Each end of a motor's stator stack needs a piece that keeps twelve coils off the steel and in shape while they are wound. z = 0 is the stack's end face.

The stack has twelve parallel teeth 8.5 mm wide. Its slots run from 33 to 44 mm from the axis, measured along a tooth, with mouths of 2.5 mm. Three holes of 2.5 mm lie at radius 46, in line with teeth 120 degrees apart. Paper liners pass out through the slots.

Each coil has 41 turns of 0.9 mm wire and builds up to 5.9 mm at its outer end. Wire to steel must be at least 2.5 mm over the surface. A 62 mm rotor passes through the middle, the housing's bore is 98 mm, and the next part stands 12 mm from the stack. Windings reach 130 C; the housing is fitted once at 170 C. Varnish follows winding. Two per motor, 40,000 a year.

PBT with 30 % glass insulates, stands the short spell at 170 C, and is moulded with all twelve coil seats in one shot. The mould opens along the axis, so there are no undercuts.

- A 3 mm plate repeats the stack's slots. Its thickness is the creepage path from wire to steel.
- Two cheeks at each tooth keep the coil from sliding in or out, with 11.1 mm between them. They end at z = 9, just above the coil's 3 + 5.9 mm, and taper by 0.75 degrees for release.
- The inner edge lies 31.6 mm from the axis, 0.6 mm outside the rotor. The 96 mm outside clears the housing by 1 mm all round.
- Three pegs of 2.1 mm enter the 2.5 mm holes. The 0.4 mm of play takes up shrinkage between pegs, and varnish fills it later.

The part in build123d (millimetres):

```python
"""End insulator 110."""

import math
from dataclasses import dataclass
from build123d import *

WALL = 4
STATOR_STRAIN = 0.0014  # interference over diameter: the housing grips up to 140 C, and is heated to 170 C, no more, to take the stator
DRUM_STRAIN = 0.0012  # interference over diameter
KEEPER_NIP = 0.2  # the front bearing stands proud of its boss by more than its width can lack, so that the keeper clamps it
SPIGOT = 4
SEAL_SUNK = 0.5
LEAD_HOLE = 14
SLOTS = 12
SLOT_MOUTH = 2.5  # the coils leave a lane as wide down each slot, for the winding needle
INSULATOR_PLATE = 3  # liners and wedges run through it: this is the creepage from wire to core
PEG = 2.1
PEG_ANGLES = (15, 135, 255)
BAND = 0.25
LAND_RELIEF = 0.2  # on diameter, where a bearing of the seal's size passes over the lip's track
MOUNT_RELIEF = 1.5  # room for the spring mount to flex
MOUNT_PAD_HIGH = 1
ENCODER_HIGH = 14
BEARINGS = {6203: (17, 40, 12), 6204: (20, 47, 14), 6205: (25, 52, 15), 6207: (35, 72, 17)}  # bore, outside, width
WAVE_WASHERS = {6203: (39.6, 33.2, 0.5, 1.9, 3.2, 70), 6204: (46.6, 39.2, 0.6, 2.2, 3.6, 90), 6205: (51.6, 43.5, 0.6, 2.4, 4.2, 100)}  # outside, inside, sheet, working and free height, N


@dataclass(frozen=True)
class Frame:
    """The sizes of one motor."""

    name: str
    at: tuple
    square: float
    corner: float
    flange: float
    bolt_circle: float
    bolt_hole: float
    pilot: float
    recess: float
    hub: float
    hub_face: float
    screw: int  # body screws
    screw_circle: float
    screw_angle: float
    counterbore: tuple  # diameter, depth
    front_screw: int  # length
    housing_end: float
    arm: float  # half the width of a finned face
    channel: float  # where the corner channel's floor begins; it clears a mounting bolt's ISO 7089 washer
    arm_round: float
    fins: tuple  # from the middle of a side
    grooves: tuple  # from the middle of the top
    power_at: float
    brake_at: float
    cover_at: float
    cover_d: float
    tower: float  # the encoder socket's seat above the axis
    cup_fins: tuple
    block: float  # length of the rear shield's top block
    lug: float  # height of its other three screw seats
    label_at: float
    brake_label_at: float
    chain_turn: float
    shaft: float
    shaft_out: float
    key: tuple  # width, length
    seal: tuple  # bore, outside
    front_bearing: int
    front_bearing_at: float
    keeper_circle: float
    keeper: tuple  # thickness, rim outside the screws
    rear_bearing: int
    stator: float
    stack_at: float
    stack: float
    tooth: float
    slot: tuple  # from the axis to the slot's two ends, along a tooth
    coil_high: float
    winding: tuple  # turns a coil, strands, wire, grams a phase
    rotor: float
    gap: float
    magnet: float
    magnet_rows: int
    drum_bore: float  # its seat is the front bearing's shoulder, and no smaller than that asks
    brake: tuple  # diameter, length
    brake_plates: tuple  # front plate, disc, armature
    brake_hub: tuple  # bore, outside, length; its seat is the rear bearing's shoulder likewise
    brake_key: tuple
    brake_screw: tuple  # thread, length
    brake_rating: tuple  # N m, A
    rating: tuple  # rated and peak N m, r/min, rated A
    shaft_load: float  # N across the shaft's end

    half = property(lambda m: m.square / 2)
    housing_long = property(lambda m: m.housing_end - m.flange)
    rear_bore = property(lambda m: m.stator - 2)
    stack_end = property(lambda m: m.stack_at + m.stack)
    stator_rim = property(lambda m: round(m.stator * (1 + STATOR_STRAIN), 2))
    stator_bore = property(lambda m: m.rotor + 2 * m.gap)
    drum = property(lambda m: m.rotor - 2 * (BAND + m.magnet))
    drum_seat = property(lambda m: round(m.drum_bore * (1 + DRUM_STRAIN), 3))
    drum_hub = property(lambda m: m.drum_bore + 12)
    collar = property(lambda m: m.drum_bore + 4)
    lead_level = property(lambda m: m.stack_end + m.coil_high + 3.2)
    lead_hole_at = property(lambda m: m.stack_end + LEAD_HOLE / 2)
    land = property(lambda m: m.seal[0] - LAND_RELIEF * (m.seal[0] == BEARINGS[m.front_bearing][0]))
    seal_at = property(lambda m: m.hub_face + SEAL_SUNK)
    keeper_at = property(lambda m: m.front_bearing_at + BEARINGS[m.front_bearing][2])
    boss_at = property(lambda m: m.keeper_at - KEEPER_NIP)
    cover_bore = property(lambda m: m.cover_d - 2 * WALL)
    cover_circle = property(lambda m: m.cover_d - 17)
    brake_circle = property(lambda m: m.cover_d - 19)
    brake_pilot = property(lambda m: m.cover_d - 7)
    brake_bore = property(lambda m: BEARINGS[m.rear_bearing][1] + 1)  # the brake comes off with the rear shield, over the bearing
    mount_at = property(lambda m: m.cover_at + SPIGOT)
    encoder_at = property(lambda m: m.mount_at + MOUNT_PAD_HIGH)
    washer_floor = property(lambda m: m.mount_at - MOUNT_RELIEF - 3)
    washer_at = property(lambda m: m.washer_floor - WAVE_WASHERS[m.rear_bearing][3])
    rear_bearing_at = property(lambda m: m.washer_at - BEARINGS[m.rear_bearing][2])
    brake_back = property(lambda m: m.rear_bearing_at - 0.6)
    brake_front = property(lambda m: m.brake_back - m.brake[1])
    key_at = property(lambda m: -m.shaft_out + 5 + m.key[1] / 2)
    brake_key_at = property(lambda m: m.brake_front + m.brake_hub[2] / 2)
    shaft_end = property(lambda m: m.encoder_at + ENCODER_HIGH - 3)
    has_cup = property(lambda m: bool(m.cup_fins))
    lug_screw = property(lambda m: 5 * round((m.lug + 11) / 5))
    block_screw = property(lambda m: 5 * round((m.block + 11) / 5))


F110 = Frame(
    name="110", at=(0, 0, 0),
    square=110, corner=9, flange=12, bolt_circle=130, bolt_hole=9, pilot=95, recess=88, hub=47, hub_face=-5,
    screw=5, screw_circle=113, screw_angle=31.5, counterbore=(9, 6.5), front_screw=16,
    housing_end=92, arm=36, channel=44, arm_round=1, fins=(0, 5.5, 10.5, 15.5, 20, 24, 28, 31.5, 35), grooves=(24, 28, 32),
    power_at=73.5, brake_at=119.5, cover_at=137.5, cover_d=77, tower=55, cup_fins=(-11, -5.5, 0, 5.5, 11, 16.5, 22, 27.5), block=25, lug=19,
    label_at=34, brake_label_at=0, chain_turn=45, shaft=19, shaft_out=55, seal=(20, 40),
    key=(6, 32), front_bearing=6204, front_bearing_at=6.5, keeper_circle=54.5, keeper=(2, 3.75), rear_bearing=6203,
    stator=100, stack_at=28, stack=45, tooth=8.5, slot=(33, 44), coil_high=9, winding=(41, 1, 0.9, 130),
    rotor=62, gap=0.5, magnet=4, magnet_rows=3, drum_bore=27,
    brake=(85, 33), brake_plates=(3, 5, 4), brake_hub=(22, 32, 18), brake_key=(6, 14), brake_screw=(4, 25),
    brake_rating=(8, 0.6), rating=(4, 12, 3000, 5), shaft_load=600)
DOWN = (Align.CENTER, Align.CENTER, Align.MAX)


def polar(r, angle):
    return (r * math.cos(math.radians(angle)), r * math.sin(math.radians(angle)))


def outline(points, plane=Plane.XY):
    """A face through corners; a third number rounds that corner."""
    area = sum(a[0] * b[1] - b[0] * a[1] for a, b in zip(points, [*points[1:], points[0]]))
    with BuildSketch(plane) as sketch:
        Polygon(*[p[:2] for p in (points if area > 0 else points[::-1])], align=None)
        for radius in {p[2] for p in points if len(p) > 2}:
            fillet([sketch.vertices().sort_by_distance((*p[:2], 0))[0] for p in points if p[2:] == (radius,)], radius)
    return sketch.sketch


HALF_PITCH = math.pi / SLOTS


def beside_tooth(u, v):
    """A point u along a tooth and v beside it, in the frame of the slot that lies along x."""
    return (u * math.cos(HALF_PITCH) + v * math.sin(HALF_PITCH), v * math.cos(HALF_PITCH) - u * math.sin(HALF_PITCH))


def slot_corners(m, inset=0, mouth=True):
    """One slot along x, between parallel teeth; inset is the thickness of a lining."""
    near, far, side = m.slot[0] + inset, m.slot[1] - inset, m.tooth / 2 + inset
    lip = (near - SLOT_MOUTH / 2 * math.sin(HALF_PITCH)) / math.cos(HALF_PITCH)
    round_ = 0.6 - inset
    half = [(*beside_tooth(near, side), round_), (*beside_tooth(far, side), round_)]
    half = [(m.stator_bore / 2 - 2, -SLOT_MOUTH / 2), (lip, -SLOT_MOUTH / 2), *half] if mouth else [(lip, -SLOT_MOUTH / 2), *half]
    return [*half, (far / math.cos(HALF_PITCH), 0), *[(p[0], -p[1], *p[2:]) for p in half[::-1]]]


m = F110

near, far = m.slot
with BuildPart() as insulator:
    with BuildSketch():
        Circle(m.rear_bore / 2 - 1)
        RegularPolygon(near - 1.4, SLOTS, major_radius=False, rotation=15, mode=Mode.SUBTRACT)
        with PolarLocations(0, SLOTS, start_angle=15):
            add(outline(slot_corners(m)), mode=Mode.SUBTRACT)
    extrude(amount=INSULATOR_PLATE)
    with BuildSketch(Plane.XY.offset(INSULATOR_PLATE)):
        with PolarLocations(near - 0.7, SLOTS):
            Rectangle(1.3, 2 * (near * math.tan(HALF_PITCH) - 2))
        with PolarLocations(far + 0.8, SLOTS):
            Rectangle(1.5, m.tooth + 5)
    extrude(amount=m.coil_high - INSULATOR_PLATE, taper=0.75)
    with Locations(*[polar(far + 2, angle - PEG_ANGLES[0]) for angle in PEG_ANGLES]):
        Cone(PEG / 2 - 0.1, PEG / 2, 2.5, align=DOWN)

result = insulator.part
```
